The fixed core of a small drone motor: it joins stator, bearings and airframe. 120,000 a year.

Heights from the underside, on the motor's axis:
- Airframe: a 2 mm seat with 3.4 mm holes at (±8, 0) and (0, ±9.5), for M3 x 6 screws from below. The well round the motor is 36 mm across.
- Bearings: two of size 684 (4 x 9 x 4 mm), lower face of one at 0, upper face of the other at 18.5. Inner rings are 5.6 mm across.
- Stator: bore 11.04 mm, from 10.5 to 17.5, bonded.
- Winding leads pass outward between 4.8 and 8; the winding's connection ring has a 15.6 mm bore.
- Turning rotor: its ring begins at 9.5, its top at 22.

Loads: 8 N upward along the shaft, which reaches the lower bearing; 0.14 N m on the stator; up to 8,000 rpm. Air must reach the windings.

Running at 8,000 rpm inside a narrow air gap, the two bearing seats and the stator's seat have to share one axis. So this is a turned part, with all three cut in one chucking, the far seat by a small bar through the bore, in 6061-T6.

Both seats are 8.99 mm, a light press on the 9 mm rings. Between them the bore drops to 7.6 mm. That shoulder takes the 8 N from the lower bearing's outer ring and clears the inner ring.

The tube is 11 mm outside, leaving 0.04 mm for adhesive and a 1 mm wall round the bearing. A 12.4 mm step carries the stator at 10.5. The bond sees 0.14 N m / 5.5 mm = 25 N over 240 mm², about 0.1 MPa.

The foot is 27 mm across and 4.5 mm thick: the screws engage 4 mm and stop below the leads. Four 4.5 mm holes between them only save weight, since the seat covers them; air reaches the windings through the open 5 mm between foot and rotor ring. Drilling and threading follow on the mill.

The part in FreeCAD (millimetres):

```python
"""Motor base."""

import FreeCAD as App
import Part
from FreeCAD import Vector

MOTOR_HOLES = ((8, 0), (-8, 0), (0, 9.5), (0, -9.5))  # the standard 16 / 19 foot, M3
MOTOR_SCREW_D = 3
FOOT_D, FOOT_T, FOOT_VENT_D, FOOT_VENT_R = 27, 4.5, 4.5, 10
SHOULDER_D, TUBE_D, TUBE_H, TUBE_BORE = 12.4, 11, 18.5, 7.6
BEARING_D = 9
BEARING_W = 4
BEARING_SEAT_D = BEARING_D - 0.01  # N7
STATOR_Z = 10.5
CHAMFER = 0.3

section = [
    (BEARING_SEAT_D / 2 + CHAMFER, 0),
    (FOOT_D / 2 - CHAMFER, 0),
    (FOOT_D / 2, CHAMFER),
    (FOOT_D / 2, FOOT_T - CHAMFER),
    (FOOT_D / 2 - CHAMFER, FOOT_T),
    (SHOULDER_D / 2, FOOT_T),
    (SHOULDER_D / 2, STATOR_Z),
    (TUBE_D / 2, STATOR_Z),
    (TUBE_D / 2, TUBE_H - CHAMFER),
    (TUBE_D / 2 - CHAMFER, TUBE_H),
    (BEARING_SEAT_D / 2 + CHAMFER, TUBE_H),
    (BEARING_SEAT_D / 2, TUBE_H - CHAMFER),
    (BEARING_SEAT_D / 2, TUBE_H - BEARING_W),
    (TUBE_BORE / 2, TUBE_H - BEARING_W),
    (TUBE_BORE / 2, BEARING_W),
    (BEARING_SEAT_D / 2, BEARING_W),
    (BEARING_SEAT_D / 2, CHAMFER),
]
points = [Vector(r, 0, z) for r, z in section]
profile = Part.Face(Part.makePolygon(points + points[:1]))
base = profile.revolve(Vector(0, 0, 0), Vector(0, 0, 1), 360)

holes = [Part.makeCylinder(MOTOR_SCREW_D / 2, FOOT_T + 2, Vector(x, y, -1)) for x, y in MOTOR_HOLES]
for angle in (45, 135, 225, 315):
    center = App.Rotation(Vector(0, 0, 1), angle).multVec(Vector(FOOT_VENT_R, 0, -1))
    holes.append(Part.makeCylinder(FOOT_VENT_D / 2, FOOT_T + 2, center))
base = base.cut(holes)

result = base
Part.show(result)
```
